An arm-curl link hangs on the leg lever of a weight bench by a removable pin. This part is the link's eye at that pin.

- The pin is 10 mm across and goes through two lugs with 30 mm between them.
- Two bought flanged bushes line the eye, one from each end: 12 mm outside, 9 mm deep, with a flange 18 mm across and 1 mm thick. They need an H7 bore.
- The link is 25 mm square steel tube with a 2 mm wall, notched to fit round this part and welded to it, centred between the lugs.
- Pull along the link: up to 600 N, while it swings.
- The eye must swing freely without wandering sideways.
- 20,000 are needed a year.

The lugs and the bush flanges settle the length. At 27 mm plus two flanges of 1 mm, the eye fills 29 of the 30 mm and keeps 1 mm of play. It also stands 1 mm proud of the link on each side, so the flanges run on the hub and not on the link's weld.

I saw it from 20 mm mild steel bar. Round the 12 mm bore that leaves a 4 mm wall, thick enough to weld to without burning through, and the end faces carry the 18 mm flanges fully. The load asks for little: 600 N over two bushes is about 3 MPa.

Welding pulls a bore out of round, and the bushes need H7. So the hole is drilled and reamed after the link is welded on, and masked when the link is powder coated.

CAD program (FreeCAD, mm):

```python
"""Pin hub."""

import FreeCAD as App
import Part
from FreeCAD import Vector

PIN_HUB_TUBE = (20, 4)
PIN_HUB_L = 27


def bore(stock):
    return stock[0] - 2 * stock[-1]


stock = PIN_HUB_TUBE
length = PIN_HUB_L

base = Vector(0, 0, -length / 2)
outer = Part.makeCylinder(stock[0] / 2, length, base)
inner = Part.makeCylinder(bore(stock) / 2, length, base)

result = outer.cut(inner)
Part.show(result)
```
